Inside an oil-filled 10 kV transformer, one phase's lead has to run past the leads of the other two, on top of a flat insulating board. The lead measures 11 mm over its paper and runs straight, parallel to the row of coils; along it, measured from the middle coil's axis, it needs its own enclosure from -130 to +440 mm. Neighbouring leads rise through the board 24 mm behind its line, and others 31 mm in front. The free strip of board reaches 17 mm in front of the line and 18.5 mm behind it. Hot oil surrounds everything, and must soak in and leave no trapped air. One goes into each transformer, 40 a year.

The enclosure must add solid insulation between phases and still let oil in. Laminated pressboard soaks up oil and can be glued to the board below. Routing suits 40 a year, and a straight groove is the simplest thing to rout.

So the duct is an upturned channel, 570 mm long, 24 mm wide and 20 mm high. Its open side lies on the board, which closes it. The groove is 14 x 14 mm, so an 11 mm lead has 3 mm of room each way for oil and for laying it in. The side walls are 5 mm and the roof 6 mm.

At 24 mm wide it stays 5 mm inside the free strip in front and 6.5 mm behind. Both ends are open, so the lead enters and leaves without a bend in the duct, and air can escape while the tank is filled. That is done under vacuum; without it, bubbles would stay under the level roof.

CAD program (build123d, mm):

```python
"""Lead duct. Shuts the lead that crosses the other two phases in on the board."""

from build123d import *

LEAD_DUCT = (24, 20)
LEAD_GROOVE = 14
LEAD_DUCT_X = (-130, 440)
PLANES = {"X": (Plane.YZ, 1), "Y": (Plane.XZ, -1), "Z": (Plane.XY, 1)}  # a sketch's axes: y z, x z, x y
CUT = Mode.SUBTRACT
FAR = 8000
ORIGIN = [(0, 0)]


def rects(w, h, at=ORIGIN, r=0):
    with BuildSketch() as s:
        with Locations(*at):
            RectangleRounded(w, h, r) if r else Rectangle(w, h)
    return s.sketch


def circles(d, at=ORIGIN):
    with BuildSketch() as s:
        with Locations(*at):
            Circle(d / 2)
    return s.sketch


def prism(axis, sketch, start, end, mode=Mode.ADD):
    """Extrudes a sketch along an axis of the part that is being built."""
    plane, sign = PLANES[axis]
    extrude(plane.offset(sign * start) * sketch, amount=end - start, dir=plane.z_dir * sign, mode=mode)


def holes(axis, d, at=ORIGIN, start=-FAR, end=FAR):
    if at:
        prism(axis, circles(d, at), start, end, CUT)


def length_of(axis, section, start, end, *drilled):
    """A length of one section, or a flat blank; drilled: the arguments of holes() for each pattern."""
    with BuildPart() as p:
        prism(axis, section, start, end)
        for pattern in drilled:
            holes(*pattern)
    return p.part


(w, h), g = LEAD_DUCT, LEAD_GROOVE

result = length_of("X", rects(w, h, [(0, h / 2)]) - rects(g, 2 * g), *LEAD_DUCT_X)
```
